We need a shelf that ties together the two side walls of a narrow cabinet and carries a small vacuum pump. The datum is on the shelf's top face, midway between the walls, with x to the rear and y to the operator's left.

The walls' inner faces are at y ±194 and are 1 mm steel. In depth the shelf must stay between x 1 and x 130. A partition below ends in a flange that is joined to the shelf's underside from y −78 to −63.

The pump weighs 2.7 N and stands on four M3 rubber mounts at x 61 and 109, y 0 and 60, screwed from below. Two 6 mm hoses pass together at (66.5, −147), in a grommet made for a 20 mm hole. One more passes at (95, −52), in a grommet for an 11 mm hole.

Expect 5 to 35 °C and solvent vapour. Yearly need: 200.

I made the shelf a shallow tray of 1 mm DC01, laser cut, with a 15 mm lip folded down on all four sides. The side lips lie on the cabinet's walls and take the spot welds.

The front and rear lips are the beams. A flat sheet 126 mm deep, resting on the partition and the left wall 272 mm apart, would sag 2.7 × 272³/(48 × 206 000 × 10.5) = 0.5 mm under the pump and could drum as it runs. Two lips 15 mm high have over 50 times that stiffness.

The tray runs from x 3 to x 129, inside the given depth. Each lip stops 2 mm short of the corners, so the bends do not meet and no corner has to be welded.

Four 3.4 mm holes pass the mounts' M3 screws, and 20 and 11 mm holes take the grommets. The partition's flange finds plain sheet. Powder coat protects the shelf along with the welded frame.

The part in build123d (millimetres):

```python
"""Pump shelf."""

from build123d import *

SHEET = 1.0
HALF_W = 195
HALF_IN = HALF_W - SHEET
SPOT_FLANGE = 15
M3_CLEAR = 3.4
SHELF_X = (3, 129)
GROMMET_HOLE, HOSE_GROMMET_HOLE = 20, 11
BOTTLE_Y = -147
VACUUM_PUMP = (85, 30)
PUMP_TAIL_PITCH = 20
BOTTLE_WAY, EXHAUST_WAY = (66.5, BOTTLE_Y), (VACUUM_PUMP[0] + PUMP_TAIL_PITCH / 2, -52)  # through the pump shelf
VACUUM_FEET = [(x, y) for x in (-24, 24) for y in (-30, 30)]


def at_x(x):
    """Sketch plane with coordinates y, z; it faces +x."""
    return Plane.YZ.offset(x)


def at_y(y):
    """Sketch plane with coordinates x, z; it faces -y."""
    return Plane.XZ.offset(-y)


def at_z(z):
    """Sketch plane with coordinates x, y; it faces +z."""
    return Plane.XY.offset(z)


def folded(plane, points, t, least_radius=0.8):
    """Section of bent sheet. The points follow one face; the metal lies to their left."""
    path = [Vector(*p) for p in points]
    ways = [(b - a).normalized() for a, b in zip(path, path[1:])]
    lefts = [Vector(-w.Y, w.X) for w in ways]
    mitres = [lefts[0], *((a + b) / (1 + a.dot(b)) for a, b in zip(lefts, lefts[1:])), lefts[-1]]
    other = [p + m * t for p, m in zip(path, mitres)]
    radius = max(t, least_radius)
    with BuildSketch(plane) as sketch:
        Polygon(*[(p.X, p.Y) for p in path + other[::-1]], align=None)
        for k in range(1, len(path) - 1):
            outer, inner = (path[k], other[k]) if ways[k - 1].cross(ways[k]).Z > 0 else (other[k], path[k])
            for corner, r in ((inner, radius), (outer, radius + t)):
                fillet(sketch.vertices().sort_by_distance(corner)[0], r)
    return sketch.sketch


def circles(plane, centres, d):
    with BuildSketch(plane) as sketch:
        with Locations(*centres):
            Circle(d / 2)
    return sketch.sketch


CUT = Mode.SUBTRACT


def shifted(points, by):
    return [(u + by[0], v + by[1]) for u, v in points]


def shelf():
    """Tray that ties the two sides together; z = 0 is its top"""
    t, (x0, x1), drop = SHEET, SHELF_X, -SPOT_FLANGE
    with BuildPart() as tray:
        extrude(folded(at_y(0), [(x1, drop), (x1, 0), (x0, 0), (x0, drop)], t), HALF_IN - 2 * t, both=True)
        extrude(folded(at_x(x0 + 2 * t), [(HALF_IN, drop), (HALF_IN, 0), (-HALF_IN, 0), (-HALF_IN, drop)], t), x1 - x0 - 4 * t)
    return tray.part


with BuildPart() as tray:
    add(shelf())
    extrude(circles(at_z(0), [BOTTLE_WAY], GROMMET_HOLE), -SHEET, mode=CUT)
    extrude(circles(at_z(0), [EXHAUST_WAY], HOSE_GROMMET_HOLE), -SHEET, mode=CUT)
    extrude(circles(at_z(0), shifted(VACUUM_FEET, VACUUM_PUMP), M3_CLEAR), -SHEET, mode=CUT)

result = tray.part
```
